- The body of a drive wheel for an indoor robot.
- Datum: outer face of the axle's flange, on the axis, outward positive.
- Axle flange: 55.97 mm across, 6 mm thick, with four M6 threads on a 42 mm circle. The bearing housing's face lies at -7.
- Tyre: 150 mm outside, 136 mm inside, 40 mm wide, from -4 to 36, bonded on.
- Cap: a flat disc, 127 mm across and 1.5 mm thick, with three M3 screws on a 120 mm circle; it must end flush.
- Changing: the wheel is drawn outward off its seat, then dropped through an opening whose edge lies at 43.
- Load: 315 N down and 189 N sideways at the tread; 10 N m.
- Dusty floors; 40 a year.

Only 7 mm lies between the wheel and the edge of the opening, so the wheel cannot sit deep on its axle. A recess of 56 mm H7, just 4 mm deep, centres it on the flange; drawn out 5 mm, it is free and drops.

The hub is turned from 6061 bar, with the holes drilled afterwards. The web is 10 mm thick, or 6 mm over the recess, where four 6.6 mm holes pass the screws. The two loads together tip the wheel with 315 x 16 + 189 x 75 = 19,200 N mm, and as it turns, each M6 in turn stands the full 21 mm from the tipping axis and takes 19,200/(2 x 21) = 457 N. The sideways load, pulling outward, adds 189/4 = 47 N. That makes 504 N: light work.

Outside the web a 112 mm pocket removes weight and gives a key straight access to the screws. The rim that remains is 12 mm thick, enough for the cap's blind M3 threads on their 120 mm circle. A 128 mm step, as deep as the cap is thick, lets it lie flush and keeps dirt off the screws.

The model, in build123d:

```python
"""Wheel hub. Centred on the axle's flange, and held by four screws under the cap.

z runs outward from the inner face of the bearing housing; the brief's datum lies at z = 35.
"""

import math
from build123d import *

SKIN = 1.52  # thickness of the cap
PITCH = {3: 0.5, 4: 0.7, 5: 0.8, 6: 1, 10: 1.5}
CLEAR = {3: 3.4, 4: 4.5, 5: 5.5, 6: 6.6}
TAPPED = {3: (8, 11), 5: (14, 18), 6: (12, 16)}  # blind holes: depth of thread, depth of drill
WHEEL_W = 40
RIM_D = 136
CARRIER_T = 28
WHEEL_IN = CARRIER_T + 3
WHEEL_OUT = WHEEL_IN + WHEEL_W
HUB_WEB, HUB_POCKET, CAP_D, CAP_PCD = 10, 112, 128, 120
REGISTER_D = 56
REGISTER_DEEP = 4
WHEEL_PCD = 42
AXLE_END = WHEEL_IN + REGISTER_DEEP
UP = (0, 0, 1)
UNDER = (Align.CENTER, Align.CENTER, Align.MAX)


def facing(point, way):
    """A place whose z axis points the given way."""
    return Plane(point, z_dir=way).location


def level(points, z, way=UP):
    return [facing((x, y, z), way) for x, y in points]


def grid(pitch, middle=(0, 0)):
    return [(middle[0] + a * pitch[0] / 2, middle[1] + b * pitch[1] / 2) for a in (1, -1) for b in (1, -1)]


def tapped_hole(m):
    """A blind thread at its major diameter, with the tap drill running on."""
    thread, drilled = TAPPED[m]
    Cylinder(m / 2, thread, align=UNDER, mode=Mode.SUBTRACT)
    Cylinder((m - PITCH[m]) / 2, drilled, align=UNDER, mode=Mode.SUBTRACT)


CAP_HOLES = [(CAP_PCD / 2 * math.sin(math.radians(a)), CAP_PCD / 2 * math.cos(math.radians(a))) for a in (0, 120, 240)]
WHEEL_HOLES = grid((WHEEL_PCD / math.sqrt(2),) * 2)
LEAD_IN = 0.5

with BuildPart() as hub:
    with BuildSketch(Plane.XZ):
        Polygon((0, AXLE_END), (REGISTER_D / 2, AXLE_END), (REGISTER_D / 2, WHEEL_IN + LEAD_IN), (REGISTER_D / 2 + LEAD_IN, WHEEL_IN), (RIM_D / 2, WHEEL_IN),
                (RIM_D / 2, WHEEL_OUT - 1), (RIM_D / 2 - 1, WHEEL_OUT), (CAP_D / 2, WHEEL_OUT), (CAP_D / 2, WHEEL_OUT - SKIN),
                (HUB_POCKET / 2, WHEEL_OUT - SKIN), (HUB_POCKET / 2, WHEEL_IN + HUB_WEB), (0, WHEEL_IN + HUB_WEB), align=None)
    revolve(axis=Axis.Z)
    with Locations(*level(WHEEL_HOLES, WHEEL_IN + HUB_WEB)):
        Hole(CLEAR[6] / 2)
    with Locations(*level(CAP_HOLES, WHEEL_OUT - SKIN)):
        tapped_hole(3)

result = hub.part
```
